- Hand knob for the long braces that steady a bench 3D printer's portal. It tightens against one side of a brace's eye; another knob tightens against the far side.
- Eye: flat face 26 mm wide, with an M10 threaded rod passing square through it.
- It turns on the rod by way of a standard M10 nut, 16 mm across flats and 8.4 mm high.
- A tube of 22 mm outside and 18 mm bore covers the rod. Its end stands 19 mm from the eye's face and must be kept central on the rod.
- Load: up to 180 N along the rod, plus hand tightening.
- Indoors, 15 to 30 °C.
- Four a year.

The knob has three jobs on one axis: hold a nut, press on the eye and centre the tube. For four pieces, printing in PETG needs no tooling.

It is a plain round, 26 mm across to match the eye, and 22 mm long. A 6 mm floor lies between nut and eye. The nut bears on about 110 mm², so 180 N gives 1.6 MPa, little for PETG. The hexagonal pocket is 16.3 mm across flats, 0.3 mm over the nut, and leaves 3.6 mm of wall at its corners.

The last 3 mm open out to 22.4 mm. That makes a shoulder 19 mm from the eye, where the tube's end sits, and a rim that keeps it central. The rod's hole is 10.6 mm.

It prints with the pocket upward, so nothing inside needs support. Both outer edges have a 0.6 mm chamfer.

CAD program (CadQuery, mm):

```python
"""Brace knob."""

import math
import cadquery as cq

CLEAR = {2: 2.4, 3: 3.4, 4: 4.5, 5: 5.5, 6: 6.6, 8: 9, 10: 10.6}  # clearance holes
KNOB_D, KNOB_L, KNOB_FLOOR, KNOB_SEAT = 26, 22, 6, 3
SLEEVE_D = 22


def hexagon(flats, z, height):
    return cq.Workplane("XY", origin=(0, 0, z)).polygon(6, 2 * flats / math.sqrt(3)).extrude(height)


NUT = {3: (5.5, 2.4), 4: (7, 3.2), 5: (8, 4.7), 10: (16, 8.4)}  # flats, high


def make_brace_knob():
    """Traps an M10 nut; its mouth centres the sleeve."""
    knob = cq.Workplane("XY").circle(KNOB_D / 2).extrude(KNOB_L).edges("%CIRCLE").chamfer(0.6)
    bore = cq.Workplane("XY").circle(CLEAR[10] / 2).extrude(KNOB_L)
    pocket = hexagon(NUT[10][0] + 0.3, KNOB_FLOOR, KNOB_L - KNOB_FLOOR)
    seat = (
        cq.Workplane("XY", origin=(0, 0, KNOB_L - KNOB_SEAT))
        .circle((SLEEVE_D + 0.4) / 2)
        .extrude(KNOB_SEAT)
    )
    return knob.cut(bore).cut(pocket).cut(seat)


result = make_brace_knob()
```
